Please design the plate that joins a drive motor to its gearbox and keeps the gearbox's grease out of the motor. There are two in each walker, 10 a year. Everything is measured from the motor's axis, which is level.

Gearbox side: a flat face reaching 40 mm to each side, 34 above and 58 below, with a 26 mm bore round the axis. M4 threads sit 28 above at 24 either side, and 51 below at 10 either side.

Motor side: a body 63 mm across, 1.9 kg, 158 mm long, with a 20 mm spigot 2 mm high. It has four M4 threads on a 45 mm circle, at 45° to the vertical. The 8 mm shaft is plain for the first 15 mm from the mounting face; then a keyway starts. The brake can put 2 N m through the joint.

Two screw patterns have to share one plate without their heads colliding. The motor's screws go in first, from the gearbox side, with countersunk heads that lie flush under the joint. The gearbox screws come from the motor side. The upper two sit 36.9 mm from the axis, so a 7 mm head clears the motor's body by 1.9 mm.

The plate is 12 mm of 6061-T6, milled in two set-ups, and covers the gearbox's whole face. A 3 mm high spigot, 25.97 mm across, centres it in the 26 mm bore; a 20 mm bore centres the motor.

A standard 8 × 22 × 7 shaft seal sits in a recess from the gearbox side. It covers 4 to 11 mm from the motor's face, so its lip runs on plain shaft, clear of the keyway.

Torque is slight: 2 N m on four screws at 22.5 mm radius is 22 N each.

CAD program (CadQuery, mm):

```python
"""Motor flange."""

import cadquery as cq

CLEAR = {3: 3.4, 4: 4.5, 5: 5.5, 6: 6.6}  # clearance holes
LEAD_IN = 0.4
CASE_U = 40
CASE_BOTTOM = -34
CASE_TOP = 58
FLANGE_T, FLANGE_SPIGOT, FLANGE_SCREWS = 12, 26, [(-24, 52), (24, 52), (-10, -27), (10, -27)]
MOTOR_H = 24
MOTOR_SPIGOT = 20
MOTOR_PCD = 45
SEALS = {"Shaft seal": (20, 35), "Motor seal": (8, 22)}
MOTOR_SEAL_Z = -8


def make_motor_flange():
    """On the motor's axis, z toward the gears, x up."""
    plate = (
        cq.Workplane("XY")
        .box(CASE_TOP - CASE_BOTTOM, 2 * CASE_U, FLANGE_T, centered=(False, True, False))
        .translate((CASE_BOTTOM - MOTOR_H, 0, -FLANGE_T))
        .edges("|Z")
        .fillet(3)
    )
    plate = (
        plate.faces(">Z")
        .workplane(origin=(0, 0, 0))
        .polarArray(MOTOR_PCD / 2, 45, 360, 4)
        .cskHole(CLEAR[4], 9, 90)
    )
    plate = (
        plate.faces(">Z")
        .workplane(origin=(0, 0, 0))
        .pushPoints([(h - MOTOR_H, u) for u, h in FLANGE_SCREWS])
        .hole(CLEAR[4])
    )
    plate = (
        plate.faces(">Z")
        .workplane(origin=(0, 0, 0))
        .circle((FLANGE_SPIGOT - 0.03) / 2)
        .extrude(3)
    )
    plate = (
        plate.faces(">Z")
        .workplane(origin=(0, 0, 0))
        .cboreHole(MOTOR_SPIGOT, SEALS["Motor seal"][1], 3 - MOTOR_SEAL_Z)  # the lip runs on the motor's shaft, short of its keyway
    )
    plate = plate.faces(">Z").edges(cq.selectors.RadiusNthSelector(0)).chamfer(LEAD_IN)
    return plate.faces("<Z").edges(cq.selectors.RadiusNthSelector(-1)).chamfer(LEAD_IN)


result = make_motor_flange()
```
